Design the sheet for the main part of a motor core: 24 teeth pointing inward, with one coil on each. These sheets fill 12.5 mm of the stack, and 490,000 are needed a year.

From the motor's axis:
- The sleeve round the core has a 50.8 mm bore and is glued on. It is magnetic and shares the back iron's flux.
- The rotor is 36.8 mm across and needs a 0.3 mm gap.
- Each coil takes 5.2 mm along its tooth, starting at radius 19.25, and reaches 2.55 mm to each side of the tooth's middle. It has two layers of 0.65 mm round wire; on one flank, the same on every tooth, the outer layer lacks the turn nearest the bore. Film 0.1 mm thick lines the slot.
- Each tooth carries 3.6 T·mm of flux, at 500 Hz.
- Coils are wound by a 1.3 mm needle, which must pass between finished neighbours.
- The bore must be round without machining.

At 500 Hz I want thin sheet, 0.25 mm electrical steel, and this number pays for a progressive die. A 2.3 mm tooth carries its flux at about 1.55 T.

In a closed ring, finished coils stand about 0.2 mm apart, so no needle passes. I stamp the sheet round, then shear the back iron behind 23 slots as far as a 0.25 mm web at the rim. A relief 0.6 by 0.25 mm beside each web spreads its bend. Opened straight, the teeth stand 6.6 mm apart and leave 1.5 mm between coils. Closed again, the sheared faces meet as they were cut and bring back the round bore. The last slot is cut right through, with a groove of 0.25 mm radius at the rim for a weld; it also indexes the sheets.

Outside diameter is 50.74 mm, bore 37.4. Slots run from 19.15 to 24.65 mm radius, with 1.5 mm mouths.

The model, in CadQuery:

```python
"""Lamination."""

from math import cos, radians, sin, tan
import cadquery as cq

STATOR_D = 52  # outside of the sleeve round the core
STATOR_BORE = 37.4
BAND_WALL = 0.6
BAND_BORE = STATOR_D - 2 * BAND_WALL
SLOTS = 24
SLOT_PITCH = 360 / SLOTS
SHEET_T = 0.25
CORE_GLUE = 0.03  # on a side
CORE_D = BAND_BORE - 2 * CORE_GLUE
TOOTH_W = 2.3
SHOE_BACK = 19.15  # from the axis to the back of a tooth's shoe
SLOT_FLOOR = 24.65  # from the axis
SLOT_MOUTH = 1.5  # closed; opened out, the 1.3 needle has 2 between the film's edges behind the shoes and 1.5 between full coils
SLOT_CORNER = 0.2
HINGE_WEB = 0.25
HINGE_RELIEF = (0.6, 0.25)  # along the rim, across; spreads the web's bend
HINGE_R = CORE_D / 2 - HINGE_WEB - HINGE_RELIEF[1] / 2
JOINT_GAP = 0.01  # between the sheared faces of two teeth
NOTCH_R = 0.25  # groove for the seam's weld; it also indexes the sheets


def beside_tooth(along, across):
    """A point given from a tooth's middle line, as seen from the slot that lies on +X beside that tooth."""
    half = radians(SLOT_PITCH / 2)
    return along * cos(half) + across * sin(half), along * sin(half) - across * cos(half)


def half_width(radius, across):
    """Half of what is left of a slot at that radius, when each tooth takes `across` from its middle line."""
    half = radians(SLOT_PITCH / 2)
    return radius * tan(half) - across / cos(half)


def both_sides(points):
    return [*points, *[(x, -y) for x, y in reversed(points)]]


def slot_wall(tooth_w):
    """A slot's corners at the shoe and at the floor."""
    return [beside_tooth(SHOE_BACK, tooth_w / 2), (SLOT_FLOOR, half_width(SLOT_FLOOR, tooth_w / 2))]


SHOE_TIP = ((SHOE_BACK - SLOT_MOUTH / 2 * sin(radians(SLOT_PITCH / 2))) / cos(radians(SLOT_PITCH / 2)), SLOT_MOUTH / 2)
MOUTH_START = (STATOR_BORE / 2 - 1, SLOT_MOUTH / 2)


def toothed_ring(diameter, tooth_w):
    """The core, with a tooth on +X."""
    slot = (
        cq.Workplane("XY")
        .polyline(both_sides([MOUTH_START, SHOE_TIP, *slot_wall(tooth_w)]))
        .close()
        .extrude(SHEET_T)
        .edges("|Z")
        .filter(lambda corner: abs(corner.Center().y) > SLOT_MOUTH)
        .fillet(SLOT_CORNER)
        .val()
    )
    return (
        cq.Workplane("XY")
        .circle(diameter / 2)
        .circle(STATOR_BORE / 2)
        .extrude(SHEET_T)
        .polarArray(0, SLOT_PITCH / 2, 360, SLOTS)
        .eachpoint(lambda loc: slot.moved(loc), combine="cut")
    )


tooth_w = TOOTH_W

result = (
    toothed_ring(CORE_D, tooth_w)
    .polarArray(HINGE_R, SLOT_PITCH / 2, SLOT_PITCH, SLOTS - 1, fill=False)
    .slot2D(*HINGE_RELIEF, 90)
    .cutBlind(SHEET_T)
    .polarArray((HINGE_R + SHOE_BACK) / 2, SLOT_PITCH / 2, SLOT_PITCH, SLOTS - 1, fill=False)
    .rect(HINGE_R - SHOE_BACK, JOINT_GAP)
    .cutBlind(SHEET_T)
    .polarArray(CORE_D / 2, -SLOT_PITCH / 2, 360, 1)
    .circle(NOTCH_R)
    .cutBlind(SHEET_T)
    .polarArray((CORE_D / 2 + SHOE_BACK) / 2, -SLOT_PITCH / 2, 360, 1)
    .rect(CORE_D / 2 - SHOE_BACK, JOINT_GAP)
    .cutBlind(SHEET_T)
)
```
